This piece ties the two sides of a dispensing robot's base together at the front, and carries the front of the table's guide bed and the control console. 500 are needed a year, for a dry workshop. Measure x from the machine's centreline, y rearward from the base's front and depth down from the bed's underside.

- Sides: inner faces at x = ±208; M4 screws at y = 10 and 30 and a 4 mm dowel at y = 20, all 10 deep.
- Bed: M4 threads, 9 long, at x = ±39, y = 10 and 30; dowel at x = 39, y = 20.
- Console, against y = 0: M5 threads, 7 long, at x = ±90 and ±180, 10 deep.
- A belt slide, 20 wide and 10 thick, moves under the bed on the centreline and reaches forward to y = 18. Two screw heads, 7 across and 4 high, hang from the bed at x = ±8, y = 12.
- A sensor plug needs a 12 mm way down at x = −27.5, y = 32.
- A cable clip hangs underneath at x = −165, y = 20, on an M4 screw.
- Load from the bed: 150 N.

The bar has to join the sides, locate the bed and still let the belt slide through. I use 6061-T6 flat bar, 40 × 20 mm, milled to 416 mm between the sides. It takes threads and reamed dowel holes directly.

A notch 30 mm wide and 11 mm deep gives the slide 5 mm at each side and 1 mm below. It runs right across the bar, which also clears the two screw heads and lets a straight pass cut it. That leaves 9 mm of height. With 75 N at each pair of bed screws, the moment there is 75 × 169 = 12.7 N m. On 40 × 9 mm that gives 23 MPa, which is low for this alloy.

The bed's screws come from below, with their heads sunk 4 mm. The console's M5 screws pass through the full 40 mm from behind. Their seats are sunk 2 mm, so that a stock 45 mm screw fills the console's 7 mm thread.

CAD program (build123d, mm):

```python
"""Front cross member. z runs up from its underside; the bed's underside lies at z = 20, so a depth in the brief is 20 - z."""

from dataclasses import dataclass
from build123d import *

UP = (0, 0, 1)
DOWN = (0, 0, -1)
BACK = (0, 1, 0)
FRONT = (0, -1, 0)
BOTH = (-1, 1)
G18 = 9.728  # pipe thread G1/8, ISO 228
NOSE_D = 15  # cartridge nose S15 x 2.5
PITCH = {3: 0.5, 4: 0.7, 5: 0.8, 6: 1, G18: 0.907, NOSE_D: 2.5}
CORE = {3: 2.5, 4: 3.3, 5: 4.2, 6: 5, G18: 8.8, NOSE_D: 12.5}
CLEAR = {3: 3.4, 4: 4.5, 5: 5.5, 6: 6.6}
SINK = {3: 6.2, 4: 8, 5: 10}  # counterbores for ISO 4762
DOWEL_TIGHT = 3.98
DOWEL_PILOT = 3.8
DOWEL_IN = 7
PORT_DEEP = 14  # length of the threads in the bar's ends
HALF = 230
SIDE_W = 22
CROSS_W = 40
CROSS_H = 20
CROSS_SCREWS = (10, 30)
CROSS_HALF = HALF - SIDE_W
NOTCH_W, NOTCH_DEEP = 30, 11  # room for the Y tensioner
CONSOLE_SCREW_X = (-180, -90, 90, 180)
CONSOLE_SUNK = 2
FRAME_EARTH_X = -100
CLIP_X = -165
RAIL_Y = 28
RAIL_PITCH = 25
SEAT_Y = 27.5  # buffer blocks and lead ways stand on this line of the rail seats
BLOCK_L = 34.7
BLOCK_HOLES = (15, 20)
SWITCH_OUT = 18
SWITCH_WAY = 12
BUFFER_L = 15
OVERRUN = 3


@dataclass(frozen=True)
class Drive:
    """One belt axis. All lengths run from the motor's axis."""
    name: str
    origin: tuple
    along: tuple
    out: tuple
    ends: tuple  # of the extrusion
    idler: float
    drawn: float  # the carriage's middle
    travel: tuple  # its nearest and farthest place
    half: float  # half the carriage's length
    blocks: float  # guide blocks, each side of its middle
    home: int  # 1: it homes at the idler, -1: at the motor
    lead: float  # hole for the home switch's lead
    anchor: float = 0  # the belt's anchor, off the carriage's middle

    @property
    def frame(self):
        return Location(Plane(self.origin, self.along, self.out))

    @property
    def reach(self):  # the blocks' ends at both ends of the travel
        return self.travel[0] - self.blocks - BLOCK_L / 2, self.travel[1] + self.blocks + BLOCK_L / 2

    @property
    def rail_length(self):
        return round(self.reach[1] - self.reach[0] + 2 * OVERRUN + 1)

    @property
    def rail_middle(self):
        return sum(self.travel) / 2

    @property
    def rail_holes(self):
        count = (self.rail_length - 10) // RAIL_PITCH + 1
        return [self.rail_middle + (k - (count - 1) / 2) * RAIL_PITCH for k in range(count)]

    @property
    def stops(self):  # the buffer blocks; each one's x points away from the carriage
        return [Pos(end + s * (self.half + OVERRUN + BUFFER_L), self.home * SEAT_Y, 0) * Rot(0, 0, 90 - 90 * s) for end, s in zip(self.travel, BOTH)]

    @property
    def way(self):
        return self.lead, -self.home * SEAT_Y, 0

    def over_anchor(self, holes, z):
        return [(self.anchor + x, y, z) for x, y in holes]

    @property
    def switch(self):
        return self.travel[self.home > 0] + self.home * (self.half + SWITCH_OUT)

    @property
    def block_holes(self):
        return [(a * self.blocks + b * BLOCK_HOLES[0] / 2, c * RAIL_Y + d * BLOCK_HOLES[1] / 2) for a in BOTH for b in BOTH for c in BOTH for d in BOTH]


Y = Drive("Y", (0, 466, 135), FRONT, UP, (-30, 466), 417, 366, (66, 366), 50, 32, 1, 434)
BED_SCREW_Y = 39


def facing(point, way):
    return Location(Plane(point, z_dir=way))


def block(x0, x1, y0, y1, z0, z1, mode=Mode.ADD):
    with Locations(((x0 + x1) / 2, (y0 + y1) / 2, (z0 + z1) / 2)):
        Box(abs(x1 - x0), abs(y1 - y0), abs(z1 - z0), mode=mode)


def rod(d, z0, z1, mode=Mode.ADD):
    with Locations((0, 0, (z0 + z1) / 2)):
        Cylinder(d / 2, abs(z1 - z0), mode=mode)


def drilled(points, way, d, deep):
    """Holes that open toward way."""
    with Locations(*[facing(point, way) for point in points]):
        rod(d, -deep, 0, Mode.SUBTRACT)


def tapped(points, way, size, deep):
    """Blind threads, drilled three pitches deeper."""
    drilled(points, way, size, deep)
    drilled(points, way, CORE[size], deep + 3 * PITCH[size])


def counterbored(points, way, size, sunk, through):
    drilled(points, way, CLEAR[size], through)
    drilled(points, way, SINK[size], sunk)


def dowelled(points, way):
    drilled(points, way, DOWEL_TIGHT, DOWEL_IN + 1)
    drilled(points, way, DOWEL_PILOT, DOWEL_IN + 2.5)


BED_SCREWS = [(s * BED_SCREW_Y, y, 0) for s in BOTH for y in CROSS_SCREWS]
BED_DOWEL = (BED_SCREW_Y, CROSS_W / 2, CROSS_H)
front = True

with BuildPart() as bar:
    block(-CROSS_HALF, CROSS_HALF, 0, CROSS_W, 0, CROSS_H)
    for s in BOTH:
        tapped([(s * CROSS_HALF, y, CROSS_H / 2) for y in CROSS_SCREWS], (s, 0, 0), 4, PORT_DEEP)
        drilled([(s * CROSS_HALF, CROSS_W / 2, CROSS_H / 2)], (s, 0, 0), DOWEL_TIGHT, DOWEL_IN + 2)
    counterbored(BED_SCREWS, DOWN, 4, 4, CROSS_H)
    dowelled([BED_DOWEL], UP)
    tapped([(x, CROSS_W / 2, 0) for x in ([CLIP_X] if front else [CLIP_X, FRAME_EARTH_X])], DOWN, 4, 8)
    if front:
        block(-NOTCH_W / 2, NOTCH_W / 2, 0, CROSS_W, CROSS_H - NOTCH_DEEP, CROSS_H, Mode.SUBTRACT)
        counterbored([(x, CROSS_W, CROSS_H / 2) for x in CONSOLE_SCREW_X], BACK, 5, CONSOLE_SUNK, CROSS_W)
        drilled([(-SEAT_Y, Y.origin[1] - Y.lead, 0)], DOWN, SWITCH_WAY, CROSS_H)

result = bar.part
```
